The rod of a balancing cylinder leaves through this part, which also joins the cylinder to its two accumulators. Oil works at 200 bar, with burst discs at 330. Take the barrel's end face as datum: the barrel is 85 mm outside and 70 inside. Four M12 tie rods pass at ±36 mm from the axis. The 50 mm rod needs a bush 50 × 55 × 20 and, outside it, a seal 50 × 60 × 7, which a separate plate on the outer face keeps in. The accumulators, 104 mm across with M24 × 1.5 necks, hang back along the barrel and must clear a block 100 mm wide. A pressure gauge, a plug and a filling valve, all M16 × 1.5, need ports. The surroundings are wet; 60 a year are built.

Drilled oil ways in one solid block replace pipes and their joints. It is C45, 274 × 100 × 64 mm, milled from bar in two set-ups. Blackening alone won't keep rust off in the wet, so the blackened block is degreased and its outside painted, with the ports, the seal faces round them, the bores and the joint faces masked.

The accumulator ports lie 105 mm off the axis: 52 for the flask and 50 for the block beside it leave 3 mm. A 10 mm way comes in from each end, meets a port and opens into a gallery round the rod. Its mouths take the gauge and the plug, and the filling valve enters the gallery from the side.

The barrel sits in a socket 6 mm deep and seals by an O-ring on its end face. Then follow the gallery, 62 mm wide and 28 deep, the bush, and an 8 mm deep seat for the rod seal.

The tie-rod holes come within 44.4 mm of the axis. Taken as a ring from 31 to 44.4 mm, the wall bears 58 MPa at 200 bar and 96 at 330.

The part in build123d (millimetres):

```python
"""Head block. z runs outward along the rod; the barrel's end face, the datum, is at z = 470."""

import math
from collections import namedtuple
from build123d import *

PITCH = {3: 0.5, 4: 0.7, 5: 0.8, 6: 1, 8: 1.25, 10: 1.5, 12: 1.75, 16: 2, 20: 2.5, 24: 3}
FINE = {10: 1, 12: 1, 16: 1.5, 23: 1, 24: 1.5, 39: 3, 40: 1.5, 50: 1.5}  # pitches of plugs, fittings and rod ends
LEAD_IN = 0.8
WAYS = {"+X": (1, 0, 0), "-X": (-1, 0, 0), "+Y": (0, 1, 0), "-Y": (0, -1, 0), "+Z": (0, 0, 1), "-Z": (0, 0, -1)}
ORIGIN = (0, 0, 0)
Seat = namedtuple("Seat", "name up spots d high cored fit island back", defaults=(0, False, 0, False))
Slot = namedtuple("Slot", "name up a b d high")
Holes = namedtuple("Holes", "name up spots d depth kind point", defaults=("drill", 140))


def facing(up, at=ORIGIN):
    """The plane at a point that looks toward up, which is a name or a direction."""
    way = Vector(WAYS.get(up, up))
    return Plane(origin=at, x_dir=(1, 0, 0) if abs(way.X) < 1e-6 else (0, 1, 0) if up in WAYS else (0, 0, 1), z_dir=way)


def place(up, at=ORIGIN, turn=0):
    return facing(up, at).location * Rot(0, 0, turn)


def half_section(profile):
    """The sketch of a round piece, from (diameter, z) corners."""
    return Face(Wire.make_polygon([(d / 2, 0, z) for d, z in profile]))


def turned(profile, up="+Z", at=ORIGIN):
    return place(up, at, 17) * Solid.revolve(half_section(profile), 360, Axis.Z)


def oblong(up, a, b, d):
    along = (Vector(b) - Vector(a)).normalized() * d / 2
    side, a, b = facing(up).z_dir.cross(along), Vector(a), Vector(b)
    return Wire([Edge.make_line(a - side, b - side), Edge.make_three_point_arc(b - side, b + along, b + side), Edge.make_line(b + side, a + side), Edge.make_three_point_arc(a + side, a - along, a - side)])


THREADS, REAM_RUN_OUT = {"tap": PITCH, "fine": FINE}, 2


def drill_size(holes):
    """Diameter and full depth of the drill that goes first."""
    if holes.kind in THREADS:
        pitch = THREADS[holes.kind][holes.d]
        return round(holes.d - pitch + 0.01, 1), holes.depth + 3 * pitch
    return (holes.d - 0.2, holes.depth + REAM_RUN_OUT) if holes.kind == "ream" else (holes.d, holes.depth)


def cuts(feature):
    """The solids that a machined feature takes away."""
    f = feature
    if isinstance(f, Slot):
        return [Solid.extrude(Face(oblong(f.up, f.a, f.b, f.d)), facing(f.up).z_dir * f.high)]
    if isinstance(f, Holes):
        d, depth = drill_size(f)
        profile = [(0, 0.5), (f.d, 0.5), (f.d, -f.depth), *([(d, -f.depth), (d, -depth)] if f.kind != "drill" else []), (0, -depth - d / 2 / math.tan(math.radians(f.point / 2)))]
    elif f.fit and not f.island:
        profile = [(0, 0), (f.d, 0), (f.d, f.high - LEAD_IN), (f.d + 2 * LEAD_IN, f.high), (0, f.high)]
    else:
        high = -f.high if f.back else f.high
        profile = [(f.island, 0), (f.d, 0), (f.d, high), (f.island, high)]
    return [turned(profile, f.up, spot) for spot in f.spots]


def machine(features):
    """Cuts the features, one after the other, from the part that is being built."""
    for feature in features:
        add(cuts(feature), mode=Mode.SUBTRACT)


Shaft = namedtuple("Shaft", "d bore start end keys seats mouths clips over", defaults=((), (None, None), (), 0))
BORE = 70
ROD_D = 50
BLOCK = 100
BARREL_FROM = 140
BARREL_TO = 470
HEAD_THICK = 58
TIE_RODS = [(x, y) for x in (-36, 36) for y in (-36, 36)]
FLASK_OFFSET = 105
HEAD_LONG = 274
BARREL, BLOCK_CORNER, OIL_WAY_Z = Shaft(85, BORE, BARREL_FROM, BARREL_TO, ()), 10, BARREL_TO + 21
FILLING_PORT = (0, BLOCK / 2, BARREL_TO + 15)
GALLERY = 28
BUSH_D = 55
BUSH_LONG = 20
SEAL_D = 60
HEAD_BLOCK_CUTS = [Seat("barrel socket", "-Z", [(0, 0, BARREL_TO)], BARREL.d + 0.1, 6, fit=True), Seat("O-ring groove", "-Z", [(0, 0, BARREL_TO + 2)], 81, 2, island=74),
                   Seat("oil gallery", "-Z", [(0, 0, BARREL_TO + GALLERY)], 62, GALLERY), Seat("seat of the rod bush", "-Z", [(0, 0, BARREL_TO + GALLERY + BUSH_LONG)], BUSH_D, BUSH_LONG, fit=True),
                   Seat("rod seal seat", "+Z", [(0, 0, BARREL_TO + HEAD_THICK - 8)], SEAL_D, 8, fit=True), Seat("rod passage", "+Z", [(0, 0, BARREL_TO + HEAD_THICK - 11)], ROD_D + 0.3, 3),
                   Holes("tie rods", "+Z", [(x, y, BARREL_TO + HEAD_THICK) for x, y in TIE_RODS], 13, HEAD_THICK + 7),
                   *[Holes(name, up, [(side * HEAD_LONG / 2, 0, OIL_WAY_Z)], *sizes) for name, *sizes in (("oil way", 10, 108), ("gauge and plug", 16, 14.5, "fine")) for up, side in (("+X", 1), ("-X", -1))],
                   Holes("filling valve", "+Y", [FILLING_PORT], 16, 25, "fine"), Holes("accumulator ports", "-Z", [(side * FLASK_OFFSET, 0, BARREL_TO - 6) for side in (-1, 1)], 24, 20, "fine")]
size = (HEAD_LONG, BLOCK)
corner = BLOCK_CORNER
low = BARREL_TO - 6
high = BARREL_TO + HEAD_THICK
features = HEAD_BLOCK_CUTS
# Blackened, then painted outside; the ports, the seal faces round them, the bores and the joint faces are masked.

with BuildPart() as block:
    with BuildSketch(Plane.XY.offset(low)):
        RectangleRounded(*size, corner)
    extrude(amount=high - low)
    machine(features)

result = block.part
```
